On the end of a motor shaft, a wave spring clamps a slipping brake wheel. This part holds the spring down and carries the motor's magnetic encoder ring, turning with the shaft at up to 3500 rpm. Take the brake hub's top face as zero. The hub has a 21 mm bore, 6.5 mm deep to the shaft's end, and an outside of 38.8 mm. Three M3 threads in the shaft lie under it on a 29.5 mm circle. The spring, 40 to 51 mm across, pushes up with 180 N when its top is at zero; free, it stands 4.5 mm higher. The encoder ring is 44 mm inside and 56 mm outside and must run true. A 17 mm tube passes through the middle at another speed, and another ring, 39 mm across, turns 4 mm above zero. We need 1,500 a year.

Everything here must run true to one axis, so the part is turned from 42CrMo4 bar, then drilled and blackened.

A spigot of 20.98 mm centres it in the hub's bore. It is 6.2 mm long because the free spring holds the cap 4.5 mm up: 1.7 mm is then already engaged, 1.1 mm of it clear of the 0.3 mm chamfers on spigot and bore, and the cap can tilt by only about 1° while its screws, each tightened a little in turn, draw it down. M3 × 16 screws also reach the shaft's threads at that height. They must have button heads, 1.65 mm high, which end 0.85 mm below the ring that turns over them; 3 mm cap heads would hit it.

The web is 1.5 mm thick and 56 mm across, so it covers both the spring and the encoder ring. Only the three screws hold the web down against the spring's 180 N, which acts about 5.2 mm outside the edges of their 5.7 mm heads. Even if a strip just as wide as each head carried its 60 N, the web would bend at roughly 145 MPa; quenched and tempered bar of this size yields at about 650 MPa. On top, a collar of 43.98 mm centres the encoder ring. It ends at 3.5 mm, below the ring that turns above it. The 18 mm bore leaves 0.5 mm all round the tube.

The part in FreeCAD (millimetres):

```python
"""Large spring cap."""

import math
import FreeCAD as App
import Part
from FreeCAD import Vector

CLEAR = {2.5: 2.9, 3: 3.4, 4: 4.5, 5: 5.5, 6: 6.6, 8: 9}
CAP_WEB, CAP_SPIGOT, CAP_COLLAR = 1.5, 6.2, (1.2, 2)  # the spring cap; its collar, thick and high, centres the motor's encoder ring
RING_PLAY = 0.02  # off that collar's and that spigot's diameter

# J1 to J3
shaft_bore = 21
shaft_circle = 14.75
wheel_screw = (3, 16)
motor_track = (22, 28)
tube = (17, 14)
WHEEL_SCREWS = 3


def polar(r, angle):
    return r * math.cos(math.radians(angle)), r * math.sin(math.radians(angle))


def circle_of(r, count, first=0):
    return [polar(r, first + 360 * k / count) for k in range(count)]


def broken(points):
    """An outline whose corners (u, v, c) are chamfered by c."""
    out = []
    for before, (u, v, *c), after in zip(points[-1:] + points[:-1], points, points[1:] + points[:1]):
        for q in (before, after) if c else ():
            share = c[0] / math.hypot(q[0] - u, q[1] - v)
            out.append((u + (q[0] - u) * share, v + (q[1] - v) * share))
        out += [] if c else [(u, v)]
    return out


def turned(points):
    """Revolves a section of (r, z) corners about z."""
    corners = [Vector(r, 0, z) for r, z in broken(points)]
    face = Part.Face(Part.makePolygon(corners + corners[:1]))
    return face.revolve(Vector(0, 0, 0), Vector(0, 0, 1), 360)


def spring_cap_section():
    (inner, outer), (thick, high) = motor_track, CAP_COLLAR
    bore, spigot, collar = tube[0] / 2 + 0.5, (shaft_bore - RING_PLAY) / 2, inner - RING_PLAY / 2
    return [(bore, -CAP_SPIGOT), (spigot, -CAP_SPIGOT, 0.3), (spigot, 0), (outer, 0), (outer, CAP_WEB), (collar, CAP_WEB), (collar, CAP_WEB + high, 0.3),
            (inner - thick, CAP_WEB + high), (inner - thick, CAP_WEB), (bore, CAP_WEB)]


part = turned(spring_cap_section())
wheel_holes = [Part.makeCylinder(CLEAR[wheel_screw[0]] / 2, CAP_WEB, Vector(x, y, 0))
               for x, y in circle_of(shaft_circle, WHEEL_SCREWS)]

result = part.cut(wheel_holes)
Part.show(result)
```
